This pipe carries water and leaves from a pool cleaner's pulsing rubber diaphragm up to the hose joint. Zero is its lower end.

- Diaphragm: a silicone socket of 29.3 mm bore, 22 mm deep, clamped by a ring between 13 and 18 mm. Pushed in by hand; must not creep out.
- Neck of the body: a 33 mm hole that ends in a flat face at 219.5. On this face lies a loose ring with an inward tooth, 1.2 mm thick and 30.3 mm in bore. The ring is open, wraps 220° and springs onto the pipe from the side, once the pipe's end stands out of the neck. The pipe must float 1.5 mm each way against this tooth.
- Above the tooth the room is 32.7 mm across up to 223, then 34 mm. The hose joint starts at 228.
- The chamber round the pipe, at least 38 mm across, must exchange water with its inside through 200 mm² or more, between 160 and 210.

Clear bore at least 22 mm. Up to 40 N endways. Chlorinated water; 30,000 a year.

The pipe is 30 mm outside and 225 mm long, so at the top of its float it still clears the hose joint by 1.5 mm. It is injection moulded in ABS with a core from each end. The bore is 24.6 mm at the middle and widens to 26.8 at the ends for draft.

A nose tapered to 28.4 mm starts it in the socket. A collar at 22 mm stops it, and a barb 0.2 mm high at 11 mm lies just behind the clamp ring, which it must squeeze past to creep out.

Near the top, two ribs of 32.4 mm pass the neck with 0.3 mm a side. They stand 4.2 mm apart: the 1.2 mm tooth plus 1.5 mm each way. The mould is split lengthwise to release them.

Eight 6 mm holes, in two rows of four, give 226 mm² between chamber and bore.

The part in CadQuery (millimetres):

```python
"""Inner tube, its lower end at z = 0. Stations (..._AT) are measured from a point 141 mm below that end."""

import math
import cadquery as cq

BORE_DRAFT = 0.6  # degrees, unless slope() is told otherwise; this bore has 0.55
LEAD = 0.5  # lead-in chamfers
NECK_END_AT = 359
PILOT_H = 1.5
INLET_AT = 13
DIA_L = 150
DIA_SOCKET = 22
RING_Z = 141
PIPE_R, PIPE_BORE_R, PIPE_END_AT = 15, 12.3, 366
PIPE_TIP_R, PIPE_BARB = 14.2, 0.2
PIPE_RIB, PIPE_RIB_T = 1.2, 1.8
PIPE_FLOAT = 1.5  # each way, so that scatter and warm water leave the diaphragm unstretched: each mm of stretch would ask 0.17 L/s more
VENT_D, VENTS_AT = 6, (315, 325, 335, 345)  # 226 mm2, through which the chamber fills and empties at each pulse
GRIP_TOOTH = 1.2
GRIP_AT = NECK_END_AT + PILOT_H
PIPE_AT = INLET_AT + DIA_L - DIA_SOCKET


def slope(length, degrees=BORE_DRAFT):
    return length * math.tan(math.radians(degrees))


def pipe_bore():
    """It narrows from each end to the middle."""
    length = PIPE_END_AT - PIPE_AT
    mouth = PIPE_BORE_R + slope(length / 2, 0.55)
    return [(mouth, 0), (PIPE_BORE_R, length / 2), (mouth, length)]


length, barb = PIPE_END_AT - PIPE_AT, RING_Z - 2 - (DIA_L - DIA_SOCKET)
grip, crest = GRIP_AT - PIPE_AT, PIPE_R + PIPE_RIB
ribs = (grip - PIPE_FLOAT - PIPE_RIB_T, grip + GRIP_TOOTH + PIPE_FLOAT)
pipe = (
    cq.Workplane("YZ")  # the seam is clear of the vents
    .polyline([
        (PIPE_TIP_R, 0), (PIPE_R, 4), (PIPE_R, barb - 4), (PIPE_R + PIPE_BARB, barb), (PIPE_R, barb + 0.3),  # tapered nose, and a barb behind the retaining ring
        (PIPE_R, DIA_SOCKET), (PIPE_R + 2, DIA_SOCKET + 0.1), (PIPE_R + 2, DIA_SOCKET + 1.5), (PIPE_R, DIA_SOCKET + 2.2),  # stop collar
        *[p for z in ribs for p in ((PIPE_R, z), (crest, z + 0.1), (crest, z + PIPE_RIB_T - 0.1), (PIPE_R, z + PIPE_RIB_T))],  # ribs for the compression ring
        (PIPE_R, length - LEAD), (PIPE_R - LEAD, length), *reversed(pipe_bore()),
    ])
    .close()
    .revolve(360, (0, 0, 0), (0, 1, 0))
)
vents = (  # vents that lead suction round the diaphragm
    cq.Workplane("YZ")
    .pushPoints([(0, station - PIPE_AT) for station in VENTS_AT])
    .circle(VENT_D / 2)
    .extrude(PIPE_R + 1, both=True)
)

result = pipe.cut(vents)
```
